A slide's carriage must interrupt a slotted optical switch near each end of its travel, at least 10 mm before the end stop, and this piece does it; we need 400 a year for dusty indoor use. It is fixed to the carriage's flat side by two M4 threads 32 mm apart, level with each other, and the carriage's lower edge is 19 mm below them. Measured from the midpoint between those threads, the switch's slot lies 54 mm toward the far end when the carriage is at its near stop, and 46 mm toward the far end when it is at its far stop; the slot's mid-plane is 1 mm out from the carriage's side, and the tip should end 8 to 12 mm above the switch's shelf, which is 68.5 mm below the threads.

The slot's mid-plane is 1 mm off the carriage's side, so a flat 2 mm sheet runs exactly in its middle and needs no bend. It is laser-cut from 304 stainless, which needs no coating.

One blade serves both switches. It spans 38 to 62 mm toward the far end, so at the near stop its edge has gone 54 − 38 = 16 mm past the slot, and at the far stop 62 − 46 = 16 mm. Its tip ends 59 mm below the threads, 9.5 mm above the shelf.

The blade hangs from a neck 12 mm high that runs along the carriage's lower edge. That is enough for a part that touches nothing, but a knock can bend it, so its place in the slot should be checked after any work nearby.

CAD program (build123d, mm):

```python
"""Sensor flag."""

from build123d import *

CLEARANCE = {4: 4.5, 5: 5.5, 6: 6.6, 8: 9.0}
ARM_Z = 95
FLAG_T = 2
FLAG_Z = 114
FLAG_W = 52
FLAG_UP = 6
FLAG_DOWN = 30
FLAG_SCREWS = 32
BLADE_Y, BLADE_W, BLADE_DOWN, FLAG_R = 62, 24, 59, 2


def outline(points):
    """A face through (x, y) or (x, y, corner radius) points."""
    with BuildSketch() as sketch:
        Polygon(*[p[:2] for p in points], align=None)
        for x, y, r in (p for p in points if len(p) > 2 and p[2]):
            fillet(sketch.vertices().sort_by_distance((x, y, 0))[0], r)
    face = sketch.sketch.face()
    return face if face.normal_at().Z > 0 else -face


FLAG_OUTLINE = [
    (-FLAG_W / 2, FLAG_UP, FLAG_R), (-FLAG_W / 2, -FLAG_DOWN, FLAG_R), (BLADE_Y - BLADE_W, -FLAG_DOWN, FLAG_R), (BLADE_Y - BLADE_W, -BLADE_DOWN, FLAG_R),
    (BLADE_Y, -BLADE_DOWN, FLAG_R), (BLADE_Y, ARM_Z - FLAG_Z + 1, FLAG_R), (FLAG_W / 2, ARM_Z - FLAG_Z + 1, FLAG_R), (FLAG_W / 2, FLAG_UP, FLAG_R),
]

with BuildPart() as part:
    with BuildSketch():
        add(outline(FLAG_OUTLINE))
        with GridLocations(FLAG_SCREWS, 0, 2, 1):
            Circle(CLEARANCE[4] / 2, mode=Mode.SUBTRACT)
    extrude(amount=FLAG_T)

result = part.part
```
